A vacuum gripper hangs from a square aluminium neck. Its cups sit under a wide, thin lid, and something must join the two without bending the lid or leaking.

- Neck: 69.5 mm square end face, four M8 threads 20 mm deep at (±23, ±23) from the axis, 25 mm airway in the middle.
- Lid: 6 mm thick, 360 × 240 mm, with a 25 mm airway and 9 mm holes in line with the neck's threads. M8 screws come up from beneath the lid.
- Load: a 27 kg case, hung below or held by its side, which gives about 50 N m at the neck.
- Air at 25 kPa below atmosphere.
- Room: 40 mm between neck and lid, 200 mm across. Weight counts, as it sits at the end of a long arm.
- Twelve a year.

The neck is small and the lid is thin, so the joint has to widen the load path on the way down. A cone does that. Its top is 100 mm across, just enough to cover the neck's corners at 98 mm. Its foot is 170 mm across and supports most of the lid's 240 mm width.

It is 35 mm high, turned from 6061-T6 bar, drilled on the mill and anodised. It weighs about 1.4 kg; a plain cylinder of the same foot and height would be 0.65 kg heavier. A 5 mm straight rim keeps the foot from ending in a sharp edge.

Four 9 mm holes run straight through, so one set of M8 screws clamps lid, hub and neck together. The 50 N m pulls on two screws at a time: 50/0.046/2 = 0.54 kN each.

The 25 mm bore continues the airway at full size. Both faces are flat and turned, so a film of flange sealant makes them airtight.

CAD program (CadQuery, mm):

```python
"""Gripper hub."""

import cadquery as cq

CLEAR = {3: 3.4, 4: 4.5, 5: 5.5, 6: 6.6, 8: 9, 10: 11, 12: 13.5}
AIRWAY = 25
NECK_SCREWS = [(x, y) for x in (-23, 23) for y in (-23, 23)]
CONE_D, CONE_TOP, CONE_H = 170, 100, 35


def make_gripper_hub():
    outline = [
        (AIRWAY / 2 + 1, 0),
        (CONE_D / 2 - 0.5, 0),
        (CONE_D / 2, 0.5),
        (CONE_D / 2, 5),
        (CONE_TOP / 2, CONE_H),
        (AIRWAY / 2 + 1, CONE_H),
        (AIRWAY / 2, CONE_H - 1),
        (AIRWAY / 2, 1),
    ]
    return (
        cq.Workplane("XZ")
        .polyline(outline)
        .close()
        .revolve(360, (0, 0), (0, 1))
        .faces(">Z")
        .workplane(origin=(0, 0, CONE_H))
        .pushPoints(NECK_SCREWS)
        .hole(CLEAR[8])
    )


result = make_gripper_hub()
```
